A fan blows through a lidar pod from front to rear, and this part gives the air the heat of a 20 W computer that lies on top of it, with a 15 W digitiser on the computer's back; a 30 W laser under the chassis plate below adds some of its own. The computer is 76 mm wide and 74 mm long, and its ears and the M3 threads in the chassis share four screw axes at x = ±44 and y = ±22 mm from the part's centre, with the air along y. Fan, chassis edges and a column leave 100 mm of width, 88 mm of length and 18 mm of height, and 4,000 are needed a year.

Heat comes in from both faces and air runs straight through, so the section is the same along the whole length. That suits an extrusion in 6063-T6, sawn to 84 mm and drilled.

The base is 2.5 mm thick and lies on the chassis. Twenty-one fins, 1.1 mm thick and 13.5 mm high, stand on it with gaps of about 2.6 mm. The computer lies on the fin tips and covers all but the outermost channels over 74 mm of their length, so little air escapes upward. Walls and floors of the 22 channels offer about 0.055 m². The gaps are some five times as deep as they are wide, which an extrusion die can still support.

Along both sides runs a solid rail, 8 mm wide. It carries the four 3.4 mm screw holes at x = ±44 mm and takes the clamping force, so the thin fins do not.

CAD program (FreeCAD, mm):

```python
"""Heat sink."""

import FreeCAD as App
import Part
from FreeCAD import Vector

CLEAR = {2: 2.4, 2.5: 2.9, 3: 3.4, 4: 4.5, 5: 5.5}
SINK, SINK_BASE, SINK_RAIL, SINK_GAPS, SINK_FIN = (96, 84, 16), 2.5, 8, 22, 1.1
COMPUTER_EARS = [(x * 44, y * 22) for x in (1, -1) for y in (1, -1)]
Z = Vector(0, 0, 1)


def across(corners, width):
    """Extrudes an outline to both sides of its plane."""
    points = [Vector(x, -width / 2, z) for x, z in corners]
    return Part.Face(Part.makePolygon(points + points[:1])).extrude(Vector(0, width, 0))


def drill(shape, d, spots, way, depth):
    return shape.cut([Part.makeCylinder(d / 2, depth, spot, way) for spot in spots])


def level(points, z):
    return [Vector(p[0], p[1], z) for p in points]


def sink_section():
    half, high = SINK[0] / 2, SINK[2]
    pitch = (SINK[0] - 2 * SINK_RAIL + SINK_FIN) / SINK_GAPS
    gaps = [SINK_RAIL - half + k * pitch for k in range(SINK_GAPS)]
    return [(half, high), (half, 0), (-half, 0), (-half, high), *(p for x in gaps for p in ((x, high), (x, SINK_BASE), (x + pitch - SINK_FIN, SINK_BASE), (x + pitch - SINK_FIN, high)))]


def make_heat_sink():
    """Lies on the chassis over the laser, in the fan's blast; the computer lies on its fins and closes the channels."""
    sink = across(sink_section(), SINK[1])
    return drill(sink, CLEAR[3], level(COMPUTER_EARS, 0), Z, SINK[2])


result = make_heat_sink()
Part.show(result)
```
